- Carries a boat's propeller and the crown gear that drives it. Distances in mm aft of the bevel gears' common apex.
- Crown gear: bore 25, 16 to 51.5, keyed 8 x 7, with a 0.5 shim behind it.
- Two tapered roller bearings 25 x 47 x 15, at 52 to 67 and 110 to 125, with a spacer between their inner rings.
- Two lip seals for a 30 mm shaft, 139 to 153; sea water beyond them.
- Thrust washer 157 to 160, bore 25.3, ahead of the propeller.
- Propeller bush: bore 25, 160 to 230, keyed 8 x 7. Its nut has an M16 x 2 thread and is locked by an M5 screw in the shaft's end.
- 127 Nm peak at 2,900 rpm, and up to 250 Nm when a blade strikes, where the propeller bush slips; thrust 3 kN ahead or astern.
- 25 a year.

Thrust runs both ways, so the shaft needs a stop at each end of its bearings. A 30 mm collar from 125 to 157 is the aft one. Ahead, the propeller pushes on its rear shoulder through the washer, and its front shoulder pushes on the aft bearing. The same collar, ground, is the seals' track. Astern, a screw in an M8 thread in the forward end holds gear and bearings together: 3,000 / 36.6 = 82 MPa in the screw.

Gear and bearings share one ground seat of 25.01, and the propeller slides on at 24.98. The aft end has the M16 thread and an M5 hole for the locking screw.

At a keyway 4 deep, 21 mm remain: 16 x 127,000 / (π x 21³) = 70 MPa of twist. A blade strike at 250 Nm makes it 137 MPa. The overhung gear and propeller add bending on every turn, in salt water at the aft end. I choose 17-4PH, turned from both ends out of bar already aged to H1075. That yields at 860 MPa, or about 500 in shear, so the strike leaves it whole. Unaged bar won't do, and the hardest ageing, H900, can crack in salt water.

The model, in OpenSCAD:

```openscad
// Propeller shaft.

$fn = 96;
eps = 0.01;

// (radius, length) outline
PROP_SHAFT = [[12, 17], [12.506, 17.5], [12.506, 125], [15, 125], [15, 156], [14.5, 157],
              [12.49, 157], [12.49, 224.5], [12, 225], [8, 225], [8, 252], [7, 253]];
bottom = PROP_SHAFT[0][1];
top = PROP_SHAFT[len(PROP_SHAFT) - 1][1];

// Keyways: width, length, depth, middle
CROWN_KEY = [8, 32, 4, 35];
PROPELLER_KEY = [8, 50, 4, 192];

TAP_DRILLS = [[5, 4.2], [8, 6.8]];

// Revolves a (radius, length) outline about Z.
module spun(outline) {
    rotate_extrude() polygon(outline);
}

// A closed keyway on the +X side of a shaft along Z.
module key_seat(key, radius) {
    width = key[0];
    length = key[1];
    depth = key[2];
    middle = key[3];
    translate([radius - depth, 0, middle])
        rotate([90, 0, 90])
            linear_extrude(depth + 1)
                hull()
                    for (side = [-1, 1])
                        translate([0, side * (length - width) / 2]) circle(d = width);
}

// A tapped hole that goes this deep from a face, up or down, with the tap drill's run beyond.
module blind_thread(size, face, depth) {
    drill = lookup(size, TAP_DRILLS) / 2;
    way = sign(depth);
    run_end = depth + way * size / 2;
    translate([0, 0, face])
        spun([[0, -way * eps], [size / 2, -way * eps], [size / 2, depth], [drill, depth],
              [drill, run_end], [0, run_end + way * drill * tan(31)]]);
}

difference() {
    spun(concat([[0, bottom]], PROP_SHAFT, [[0, top]]));
    blind_thread(8, bottom, 20);
    blind_thread(5, top, -14);
    key_seat(CROWN_KEY, 12.5);
    key_seat(PROPELLER_KEY, 12.5);
}
```
